A cutting machine's bed is a slatted conveyor on two chains. This is the shaft at its undriven end, which also keeps the two chains in step. Positions are measured from the middle of the machine to either side.

- Two sprockets, bore 50 mm, have their teeth at 850 mm. Each hub is cross-drilled for a hardened 12 x 80 mm dowel pin at 832 mm, and the two pins must be parallel.
- Shaft seals for 50 mm run at 985 mm.
- Bearing units for 50 mm have their balls at 1,010 mm and their inner rings end at 1,043 mm.
- The outer skins leave room to 1,070 mm.
- In a jam each sprocket pulls sideways with up to 11.7 kN.
- It turns at less than 10 rpm, among lint.
- 150 a year.

Every neighbour has a 50 mm bore, so the shaft can be one diameter from end to end. Bright C45 bar comes to size, which leaves only sawing, two reamed holes and a chamfer at each end. At 2,092 mm it passes each bearing ring by about 3 mm.

Sharp 50 mm ends would cut the seals' lips as these are pushed on. So each end has a chamfer of 20° to the axis, down to 46 mm over a length of 5.5 mm, and its edges are rounded with emery cloth. It runs about 3 mm into the bearing ring, clear of the balls and grub screws.

In a jam the bending moment is 11.7 kN x 160 mm = 1.87 kN m. That gives 153 MPa in the full section. The pin hole is the weak place: it cuts the section modulus from 12,270 to about 7,270 mm³, and the stress rises to 257 MPa. That is still below the 305 MPa yield of normalised C45.

The holes are reamed to 11.97 mm, so the 12 mm pins sit tight in the shaft. Both are drilled in the same direction, which sets the sprockets' teeth in line.

CAD program (CadQuery, mm):

```python
"""Idler shaft."""

import cadquery as cq

SIDES = (-1, 1)
PRESS = 0.03
CHAIN_Y = 850
SHAFT_D, SHAFT_END = 50, 1030
TIP_D, TIP_LENGTH = 46, 5.5  # chamfer of 20 degrees to the axis, which leads the seals on; its edges are rounded with emery cloth, which isn't drawn
SPROCKET_PIN = 12
PIN_OFFSET = 18
PIN_SEAT = SPROCKET_PIN - PRESS  # the pin is tight in the shaft, and slides through the hub

near_end = SHAFT_END + 16
far_end = SHAFT_END + 16

shaft = (
    cq.Workplane("XY")
    .polyline([
        (0, -near_end),
        (TIP_D / 2, -near_end),
        (SHAFT_D / 2, TIP_LENGTH - near_end),
        (SHAFT_D / 2, far_end - TIP_LENGTH),
        (TIP_D / 2, far_end),
        (0, far_end),
    ])
    .close()
    .revolve(360, (0, 0, 0), (0, 1, 0))
)

pins = (
    cq.Workplane("XY")
    .pushPoints([(0, s * (CHAIN_Y - PIN_OFFSET)) for s in SIDES])
    .circle(PIN_SEAT / 2)
    .extrude(SHAFT_D, both=True)
)

result = shaft.cut(pins)
```
